A trim saw of about 40 kg, with its axis 242 mm above a steel deck, rides on a slide that is set 5 mm forward or 3 mm back, and this piece carries the slide. With x from the saw's axis, y back from its motor's shaft shoulder and z from the deck, the slide bears at z = 112 on a 60 degree dovetail, 90 mm wide and 16 mm high, and needs guiding from y = -15 to 255; a nut block 30 mm wide hangs from it at y = 170 to 200 in the middle setting, down to z = 94, and should meet a stop at the forward end. A plate for the feed screw (axis at z = 108) goes on the rear face with two M8 screws at x = ±40, z = 96, and the deck offers M10 threads at x = ±84, y = 15 and 225, and 8 mm dowel holes at x = ±84, y = 120. We need 150 a year.

The saw's cut is only as steady as this block, so I want bulk close under the ways and a wide foot. Cast iron gives both, damps vibration and makes a good sliding face, and at 150 a year a pattern pays.

The body is 140 mm wide on a foot 194 mm wide and 18 mm thick, 16 mm under the spot faces, which leaves room for the M10 heads beside it. A core hollows it from below to z = 80, with 12 mm side walls, and saves about 15 kg. That leaves 32 mm of solid iron under the ways.

A channel 34 mm wide is milled in from the rear for the nut block, down to z = 92, so 12 mm remains over the hollow. Its front end, at y = 165, is the forward stop. The M8 threads for the feed plate sit in solid iron above the core. Foot, ways and both end faces carry machining stock; the dovetail is milled.

The front is cast forward to y = -18 right up to the top of the dovetail, and then milled off at -15, so that dovetail and ways guide the slide over the whole length from -15 to 255. A front left as cast, stepping back at the body and again at the dovetail, would start the dovetail at y = -1, 14 mm behind the -15 asked for, and the ways beside it at about -7.

CAD program (CadQuery, mm):

```python
"""Saw pedestal."""

import math
import cadquery as cq

DRAFT = 1.2
POCKET_DRAFT = 2
CAST_FILLET = 4
CAST_STOCK = 3
DECK_Z = 535
BEAM_H = 188
RISER_H = 25
BEAM_Z = DECK_Z + RISER_H
BED_Z = BEAM_Z + BEAM_H
BLOCK_Z = (3, 36)
TABLE_T = 42
TABLE_Z = BED_Z + BLOCK_Z[1] + TABLE_T
SAW_MOTOR = dict(h=90, a=140, b=125, c=56, hole=10, foot=11, shaft=24, end=50, key=8, over_key=27, tap=8, d=174, length=283, top=134, box=96, box_turn=-90)
SAW_Z = TABLE_Z - 49
SAW_SET = (-5, 3)  # the slide's travel from its middle setting, forward and back
PEDESTAL_W, PEDESTAL_Y, PEDESTAL_H, PEDESTAL_FLANGE, PEDESTAL_FLANGE_T, PEDESTAL_WALL = 140, (-15, 255), 112, 194, 16, 12
DOVETAIL_W = 90
DOVETAIL_H = 16
DOVETAIL_ANGLE = 60
CARRIAGE_TOP = SAW_Z - SAW_MOTOR["h"] - DECK_Z
FEED_Z = 108
FEED_NUT = 30
FEED_NUT_Y = 185
PITCH = {4: 0.7, 5: 0.8, 6: 1, 8: 1.25, 10: 1.5, 12: 1.75, 16: 2}
CLEAR = {4: 4.5, 5: 5.5, 6: 6.6, 8: 9, 10: 11, 12: 13.5}
HEAD = {4: 7, 5: 8.5, 6: 10, 8: 13, 10: 16, 12: 18}
BLIND = {"feed plate": (8, 18)}


def span(size, middle=0):
    return middle - size / 2, middle + size / 2


PEDESTAL_AT = span(PEDESTAL_FLANGE - 26), (PEDESTAL_Y[0] + 30, PEDESTAL_Y[1] - 30)
PEDESTAL_DOWELS = (PEDESTAL_AT[0], sum(PEDESTAL_Y) / 2)
FEED_PLATE_AT = span(80), FEED_Z - 12


def slab(z, width, ys, radius, amount, taper):
    """A rectangle with round corners, extruded."""
    outline = cq.Sketch().rect(width, ys[1] - ys[0]).vertices().fillet(radius)
    return cq.Workplane("XY", origin=(0, sum(ys) / 2, z)).placeSketch(outline).extrude(amount, taper=taper)


def dovetail_half(z):
    """Half the dovetail's width at z above the pedestal's ways."""
    return DOVETAIL_W / 2 - (DOVETAIL_H - z) / math.tan(math.radians(DOVETAIL_ANGLE))


def pedestal_hollow():  # cored
    ys = (PEDESTAL_Y[0] + PEDESTAL_WALL + 8, PEDESTAL_Y[1] - PEDESTAL_WALL)
    hollow = slab(-CAST_STOCK, PEDESTAL_W - 2 * PEDESTAL_WALL, ys, 14, PEDESTAL_H - 32 + CAST_STOCK, POCKET_DRAFT)
    return hollow.faces(">Z").edges().fillet(2 * CAST_FILLET)


def saw_pedestal_casting():  # with stock under the foot and on the ways; both ends are drawn 20 to 40 too long and cut off below, but need only CAST_STOCK
    (front, back), top = PEDESTAL_Y, PEDESTAL_H + CAST_STOCK
    ahead, beyond = front - 30, back + 30
    casting = (
        slab(-CAST_STOCK, PEDESTAL_FLANGE, (ahead - 10, beyond + 10), 12, PEDESTAL_FLANGE_T + 2 + CAST_STOCK, DRAFT)
        .union(slab(-CAST_STOCK, PEDESTAL_W, (ahead, beyond), 10, top + CAST_STOCK, DRAFT))
        .union(slab(top, DOVETAIL_W + 8, (ahead + 10, beyond - 10), 6, DOVETAIL_H, DRAFT))
    )
    inner = [edge for face in casting.faces("|Z").vals() for wire in face.innerWires() for edge in wire.Edges()]
    return casting.newObject(inner).fillet(CAST_FILLET).cut(pedestal_hollow())


front, back = PEDESTAL_Y
half = [(PEDESTAL_FLANGE, -PEDESTAL_H), (PEDESTAL_FLANGE, 0), (dovetail_half(0), 0), (dovetail_half(DOVETAIL_H - 1), DOVETAIL_H - 1), (dovetail_half(DOVETAIL_H - 1), DOVETAIL_H)]
machined = (
    cq.Workplane("XZ", origin=(0, back, PEDESTAL_H))
    .polyline(half + [(-x, z) for x, z in half[::-1]])
    .close()
    .extrude(back - front)
)

# The feed nut's channel, with its corners relieved
channel_w = FEED_NUT + 4
channel_front = FEED_NUT_Y - FEED_NUT / 2 + SAW_SET[0]
channel_floor = FEED_Z - 16
nut_channel = (
    cq.Workplane("XY", origin=(-channel_w / 2, channel_front, channel_floor))
    .box(channel_w, back - channel_front, CARRIAGE_TOP - channel_floor, centered=False)
)
channel_reliefs = (
    cq.Workplane("XY", origin=(0, channel_front + 3, channel_floor))
    .pushPoints([(x, 0) for x in span(channel_w - 6)])
    .circle(10 / 2)
    .extrude(CARRIAGE_TOP)
)

pedestal = saw_pedestal_casting().intersect(machined).cut(nut_channel).cut(channel_reliefs)

# Screws and dowels through the flange
flange_top = cq.Workplane("XY", origin=(0, 0, PEDESTAL_FLANGE_T + 2))
pedestal = (
    pedestal.copyWorkplane(flange_top)
    .pushPoints([(x, y) for x in PEDESTAL_AT[0] for y in PEDESTAL_AT[1]])
    .cboreHole(CLEAR[10], HEAD[10] + 2, 2)
)
pedestal = (
    pedestal.copyWorkplane(flange_top)
    .pushPoints([(x, PEDESTAL_DOWELS[1]) for x in PEDESTAL_DOWELS[0]])
    .hole(8)
)

# Blind threads, their cores drilled two pitches deeper
d, depth = BLIND["feed plate"]
pitch = PITCH[d]
for size, length in ((d, depth), (round(d - pitch, 1), depth + 2 * pitch)):
    pedestal = pedestal.cut(
        cq.Workplane("XZ", origin=(0, back, FEED_PLATE_AT[1]))
        .pushPoints([(x, 0) for x in FEED_PLATE_AT[0]])
        .circle(size / 2)
        .extrude(length)
    )

result = pedestal
```
